This is the floor of a grinder's electrical cabinet, and it also carries the water tank and the wheel drives; 300 a year. Take the cabinet's front wall as y 0, the machine's middle as x 0 and the floor's top as z 0. Side members stand at x ±254 and the door closes at y 198, with three M5 screws at x 0 and ±220, z 28. The 30 litre tank stands in front of the wall, its outlet fitting 36 mm wide at x -50, y -120. Drive brackets are welded underneath at x ±192 to 200, from y -63 to 177, and each brings up to 1,600 N from its wheel. A battery tray hangs on four M4 screws at x ±90, y -65 and 75. Sealed cables pass at x ±150, y 155 and, for the batteries, at (-15, 79) and (42, 58); a fuse box takes M5 screws at x 62, y 92 and 178.

The wheel loads decide the thickness. Between a bracket and the side member are 54 mm of free plate, so 1,600 N bends it with 86 N m. Over the bracket's 240 mm length, 5 mm sheet sees about 86 MPa, which S235 carries comfortably. The same 5 mm gives the M4 and M5 screws enough thread, so no nuts are needed under the cabinet.

It is laser-cut and bent once. The rear edge turns up 40 mm above the floor, which stiffens it, gives the door's seal a flat face and takes the lower door screws. The front runs on 150 mm past the cabinet's wall to support the tank.

The outlet hole is 44 mm, so the fitting passes with 4 mm all round. Cable holes are 25 and 16 mm for sealing grommets. All threads are tapped in a jig. The fuse box's rear hole, at y 178, is also drilled there, after bending: its edge lies only 7 mm from the start of the bend, where 5 mm sheet wants 10, so a laser-cut hole would be pulled out of round.

The part in FreeCAD (millimetres):

```python
"""Floor plate. Its origin is the whole machine's: the brief's y 0 and z 0 are y 400 and z 290 here, and x is the same."""

import math
import FreeCAD as App
import Part
from FreeCAD import Vector

Y, Z = Vector(0, 1, 0), Vector(0, 0, 1)
SIDES = (1, -1)  # left, right


def corners(x, y, cx=0, cy=0):
    return [(cx + i * x, cy + j * y) for i in SIDES for j in SIDES]


def on(places, z):
    return [Vector(x, y, z) for x, y in places]


def bores(d, points, depth, along=-Z):
    """Threads stand at their major diameter."""
    return [Part.makeCylinder(d / 2, depth + 1, p - along * 0.5, along) for p in points]


PLATE_X = 254
SHEET_T, BEND_R = 5, 6  # floor and bulkhead
FLOOR_Z = 290
FLOOR_FRONT = 250
REAR_Y = 598
BATTERY_Y = 400
TRAY_HOLES = bores(4, on(corners(90, 70, 0, BATTERY_Y + 5), FLOOR_Z - SHEET_T), SHEET_T, Z)
DOOR_BOLT_X = (-220, 0, 220)
FLOOR_DOOR_HOLES = bores(5, [Vector(x, REAR_Y, FLOOR_Z + 28) for x in DOOR_BOLT_X], SHEET_T, -Y)
OUTLET = (-50, 280)
FUSE_BOX_X, FUSE_BOX_Z, FUSE_BOX_HEIGHT = 62, 535, 70
FUSE_BOX_FEET = [(FUSE_BOX_X, FUSE_BOX_Z + s * (FUSE_BOX_HEIGHT / 2 + 8)) for s in SIDES]
FUSE_BOX_HOLES = bores(5, on(FUSE_BOX_FEET, FLOOR_Z), SHEET_T)
GROMMET_HOLE, SMALL_HOLE = 25, 16  # each grommet seals on one cable
WHEEL_WAYS = [(150, 555), (-150, 555)]
BATTERY_WAYS = [(-15, 479), (42, 458)]


def post(d, z0, z1, places):
    return [Part.makeCylinder(d / 2, z1 - z0, p) for p in on(places, z0)]


def folded(front, rear, low, top, t, r, x):
    """The section of a bent sheet: a floor from front to rear, turned up at the rear."""
    cy, cz = rear - t - r, low + t + r  # centre of the bend

    def point(y, z):
        return Vector(x, y, z)

    def bend(radius):
        k = radius * math.sqrt(0.5)
        return Part.Arc(point(cy, cz - radius), point(cy + k, cz - k), point(cy + radius, cz)).toShape()

    return Part.Face(Part.Wire([
        Part.makeLine(point(front, low), point(cy, low)),
        bend(r + t),
        Part.makeLine(point(rear, cz), point(rear, top)),
        Part.makeLine(point(rear, top), point(rear - t, top)),
        Part.makeLine(point(rear - t, top), point(rear - t, cz)),
        bend(r),
        Part.makeLine(point(cy, low + t), point(front, low + t)),
        Part.makeLine(point(front, low + t), point(front, low)),
    ]))


low = FLOOR_Z - SHEET_T
floor = folded(FLOOR_FRONT, REAR_Y, low, FLOOR_Z + 40, SHEET_T, BEND_R, -PLATE_X).extrude(Vector(2 * PLATE_X, 0, 0))
holes = post(GROMMET_HOLE, low, FLOOR_Z, WHEEL_WAYS)
holes += post(SMALL_HOLE, low, FLOOR_Z, BATTERY_WAYS)
holes += post(44, low, FLOOR_Z, [OUTLET])
holes += TRAY_HOLES + FLOOR_DOOR_HOLES + FUSE_BOX_HOLES
floor = floor.cut(holes)

result = floor
Part.show(result)
```
